A small brushed motor drives a quadcopter's rotor through one pair of spur gears. This is the gear on the motor.

Heights from the free end of the motor's shaft, in mm:

- Shaft: plain, 1.0 diameter. The motor's nose begins at 4.5.
- Wheel: acetal, 85 teeth, module 0.3, 20° pressure angle, profile shift −0.4; it lies from 0.6 to 3.1 and can float up by 0.3.
- Shaft centres: 14.25. Ratio: 8.5 to 1.
- The gear is put on the motor first. Both then go down through a 5.2 hole and slide endways into mesh with the wheel.
- Torque: 1.2 mN m at full throttle, 4.8 mN m at stall. Speed: up to 41,000 rpm.
- No lubrication is planned, and the drive is open to dust.

Yearly need: 400,000.

The ratio and centres leave ten teeth of module 0.3. So few teeth would be undercut at the root. A profile shift of +0.4 avoids nearly all of that and matches the wheel's −0.4. The tip diameter is 3.75 mm, which passes the 5.2 mm hole.

At 3.8 mm wide, the pinion starts flush with the shaft's end and overlaps the wheel by 0.6 mm below and 0.7 mm above. The float therefore never narrows the contact. Tooth ends at the free end are chamfered by 0.4 mm, so they find the wheel's gaps on the way in.

The bore grips the plain shaft on three lands of 0.91 mm diameter. Flutes between them give the material somewhere to go, and 0.64 mm of wall remains from flute to tooth root. A lead-in on the motor's side starts the press. Its grip at stall is to be tested.

PA6 runs quietly on acetal without grease, and moulding forms teeth and bore together.

The model, in build123d:

```python
"""Pinion."""

import functools
import math
from build123d import *

BOSS_DRAFT = 1
PLAY = 0.1
MODULE = 0.3
PINION_TEETH = 10
SHIFT = 0.4
BACKLASH = 0.08
TOOTH_CHAMFER = 0.4
MOTOR_SHAFT_D = 1
PINION_WIDTH = 3.8
RIB_CRUSH = 0.09
BOTTOM = (Align.CENTER, Align.CENTER, Align.MIN)


def slope(angle):
    return math.tan(math.radians(angle))


def post(d, z0, z1, draft=BOSS_DRAFT, x=0, y=0):
    """A round boss or core pin of diameter d at z0, which narrows toward z1."""
    r0, r1 = d / 2, d / 2 - abs(z1 - z0) * slope(draft)
    with BuildPart() as boss:
        with Locations((x, y, min(z0, z1))):
            if draft:
                Cone(*((r0, r1) if z1 > z0 else (r1, r0)), abs(z1 - z0), align=BOTTOM)
            else:
                Cylinder(r0, abs(z1 - z0), align=BOTTOM)
    return boss.part


def gear_outline(teeth, shift, tip):
    """Involute teeth at 20 degrees, the first on +x."""
    pitch, alpha = MODULE * teeth / 2, math.radians(20)
    base, root = pitch * math.cos(alpha), pitch + MODULE * (shift - 1.25)
    involute = lambda a: math.tan(a) - a
    half = lambda r: (MODULE * (math.pi / 2 + 2 * shift * math.tan(alpha)) - BACKLASH / 2) / (2 * pitch) + involute(alpha) - involute(math.acos(min(base / r, 1)))
    radii = (root, (root + tip) / 2 + 0.03, tip)
    with BuildSketch() as outline:
        with BuildLine():
            for k in range(teeth):
                spot = lambda r, side, k=k: (r * math.cos(2 * math.pi * k / teeth + side * half(r)), r * math.sin(2 * math.pi * k / teeth + side * half(r)))
                ThreePointArc(*[spot(r, -1) for r in radii])
                Line(spot(tip, -1), spot(tip, 1))
                ThreePointArc(*[spot(r, 1) for r in reversed(radii)])
                Line(spot(root, 1), spot(root, -1, k + 1))
        make_face()
    return outline.sketch


def tooth_lead_in(tip, z, way):
    """The chamfer on the ends of the teeth that slide into mesh."""
    with BuildPart() as waste:
        with BuildSketch(Plane.XZ):
            Polygon((tip - TOOTH_CHAMFER, z), (tip + PLAY, z), (tip + PLAY, z + way * (TOOTH_CHAMFER + PLAY)), align=None)
        revolve(axis=Axis.Z)
    return waste.part


def pinion_bore():
    """Three lands grip the motor's shaft and spread into the flutes between them, so that the hub isn't stretched all round."""
    with BuildSketch() as bore:
        Circle((MOTOR_SHAFT_D - RIB_CRUSH) / 2)
        with PolarLocations(0.3, 3):
            Circle(0.3)
    return bore.sketch


@functools.cache
def make_pinion():
    tip = MODULE * (PINION_TEETH / 2 + 0.85 + SHIFT)
    with BuildPart() as pinion:
        extrude(gear_outline(PINION_TEETH, SHIFT, tip), amount=PINION_WIDTH)
        add(tooth_lead_in(tip, 0, 1), mode=Mode.SUBTRACT)
        extrude(pinion_bore(), amount=PINION_WIDTH, mode=Mode.SUBTRACT)
        add(post(MOTOR_SHAFT_D + 0.5, PINION_WIDTH, PINION_WIDTH - 0.35, 45), mode=Mode.SUBTRACT)
    return pinion.part


result = make_pinion()
```
